To keep a drone's arm from dropping when its rotors stand still, a pin slides along the hinge's axis direction out of a fixed ear into an 8 mm wide horn on the arm. From the hinge's middle plane the horn reaches to 4 mm; the ear has a 6 mm reamed hole from 4.2 to 28 mm, closed there by a wall with a 3.2 mm hole that ends at 30 mm, where a hand knob with an M3 thread 6 mm deep sits. A coil spring, 5.6 mm outside and 4.4 mm inside, 14.5 mm long as fitted, pushes from that wall. A hard landing puts about 20 N·m on the hinge, 26.6 mm from the pin; it must draw easily by hand and clear the horn, in rain and dust, and 240 are needed a year.

20 N·m at 26.6 mm is 750 N, which crosses the pin at one joint. At 5.94 mm diameter that is 27 MPa, so strength is no problem and smooth sliding decides. The pin is parallel with 0.06 mm of play, because a taper could wedge under the arm's weight.

It is turned in one piece from 303, which cuts cleanly and needs only passivating outdoors. The thick part is 16 mm long and starts 2.5 mm past the middle plane, so it fills most of the horn. A short tapered nose finds the hole.

Behind it a 4 mm stem guides the spring, then steps down to 3 mm to pass the wall and take the knob. That step meets the wall after 7.1 mm of pull. The tip then stands 0.6 mm clear of the horn, and the spring is never crushed solid by the hand.

CAD program (FreeCAD, mm):

```python
"""Lock pin."""

import FreeCAD as App
import Part
from FreeCAD import Vector

LEAD_IN = 0.6
LOCK_D = 6
LOCK_TIP = -2.5
LOCK_L = 16
LOCK_TRAVEL = 7.1
LOCK_BORE_END = 28
LOCK_FACE = 30
LOCK_PLAY = 0.06
LOCK_NOSE = 1.2
KNOB_Y = LOCK_FACE
LOCK_END = KNOB_Y + 5


def turned(profile):
    """A body of revolution about z, from (r, z) corners."""
    points = [Vector(r, 0, z) for r, z in profile]
    section = Part.Face(Part.makePolygon(points + points[:1]))
    return section.revolve(Vector(0, 0, 0), Vector(0, 0, 1), 360)


def lock_pin_profile():
    """z from the middle of the fold. Its shoulder ends the pull."""
    r, shoulder = (LOCK_D - LOCK_PLAY) / 2, LOCK_BORE_END - LOCK_TRAVEL
    return [(0, LOCK_TIP), (r - LEAD_IN, LOCK_TIP), (r, LOCK_TIP + LOCK_NOSE), (r, LOCK_TIP + LOCK_L), (2, LOCK_TIP + LOCK_L), (2, shoulder), (1.5, shoulder), (1.5, LOCK_END - 0.4), (1.1, LOCK_END), (0, LOCK_END)]


pin = turned(lock_pin_profile())

result = pin
Part.show(result)
```
